- The on/off key of a chiller's control panel: a finger presses it, and it works a push switch behind the panel and returns by itself.
- All depths count from the panel's outer face, on the key's axis.
- The panel is a plastic wall 2.5 thick with a hole of 3.6. On the outside the hole is widened to 9 for a depth of 1.1.
- A film 0.5 thick lies on the panel, with a hole of 12.4 round the key.
- The circuit board's front is at a depth of 11.2. The height of its switch is chosen to suit the key.
- The key goes in from outside, by hand, and must stay in without glue or further parts.
- Wet hands, splashes of water and glycol, rooms up to 35 °C.
- 1,500 are needed a year.

Button, return spring and fastening can be one piece if the material is soft enough, so I mould the key in silicone rubber.

The button is a disc 12 across and 1 thick. It rests on the panel round the 9 mm recess, on a ring 1.5 wide. Pressed in the middle, the disc bends into the recess by up to 1.1, and its own stretch brings it back. In the film's hole it has 0.2 of play all round. A raised centre brings it to 1.7 above the panel. The stem's pull takes up to 0.3 of that, which leaves at least 0.9 above the film, where a finger finds it.

The stem is 3 thick in a hole of 3.6, so it doesn't rub. It is 2.2 long, 0.3 less than the wall, and ends in a barb of 4.8 that tapers to about 3. The taper leads it into the hole. Once through, the barb's shoulder catches 0.6 on each side. The barb is 1.5 long, so that its tip, once fitted, is 4 behind the panel's face, where it pushes the switch.

Without a tail, the key can't be fitted by hand. The barb enters the hole by only 0.5 before it jams, and must then shrink by a quarter, from 4.8 to 3.6. Pushed from outside, the soft stem gives way first, and behind the panel there is nothing to grip. So the barb's tip has a tail 3 thick and 20 long, of which 19 stand out behind the panel when the barb jams. The tail is pulled from behind before the circuit board is fitted, and then cut off flush. With a switch 7 tall, whose top is 4.2 deep, a stub of up to 0.2 does no harm.

The stem's length is there against splashes. With a stem exactly as long as the wall, nothing holds the disc down, and water creeps under it and through the 0.3 gap round the stem to the circuit board. At 2.2 the stem is 0.3 too short for the wall, and draws the disc down onto the recess's edge. At least 0.8 of the disc's travel is left: 0.2 to reach the switch, and 0.6 to work it.

The part in build123d (millimetres):

```python
"""Power key."""

import math
from build123d import *

WALL = 2.5
STEM_L = WALL - 0.3  # too short for the wall, so that it holds the disc down
BARB_L, TAIL_L = 1.5, 20


def level(z):
    return Plane.XY.offset(z)


def rounds(plane, spots, d, depth, mode=Mode.ADD, taper=0):
    """Bosses, or with Mode.SUBTRACT holes, at the spots of a plane."""
    with BuildSketch(plane) as circles:
        with Locations(*spots):
            Circle(d / 2)
    extrude(circles.sketch, abs(depth), dir=plane.z_dir * math.copysign(1, depth), taper=taper, mode=mode)


def turned(points, mode=Mode.ADD, axis=Axis.Z):
    """Revolves an outline of (radius, length) about z or x."""
    with BuildSketch(Plane.XZ) as shape:
        Polygon(*(points if axis == Axis.Z else [p[::-1] for p in points]), align=None)
    revolve(shape.sketch, axis, mode=mode)


def key_stems(spots):
    """Barbed stems that go through the panel and press the switches behind it"""
    rounds(Plane.XY, spots, 3, -STEM_L)
    rounds(level(-STEM_L), spots, 4.8, -BARB_L, taper=30)
    rounds(level(-STEM_L - BARB_L), spots, 3, -TAIL_L)  # pulls the barb through the panel, and is then cut off flush


with BuildPart() as key:
    turned([(0, 0), (6, 0), (6, 1), (4.5, 1), (4, 1.7), (0, 1.7)])
    key_stems([(0, 0)])

result = key.part
```
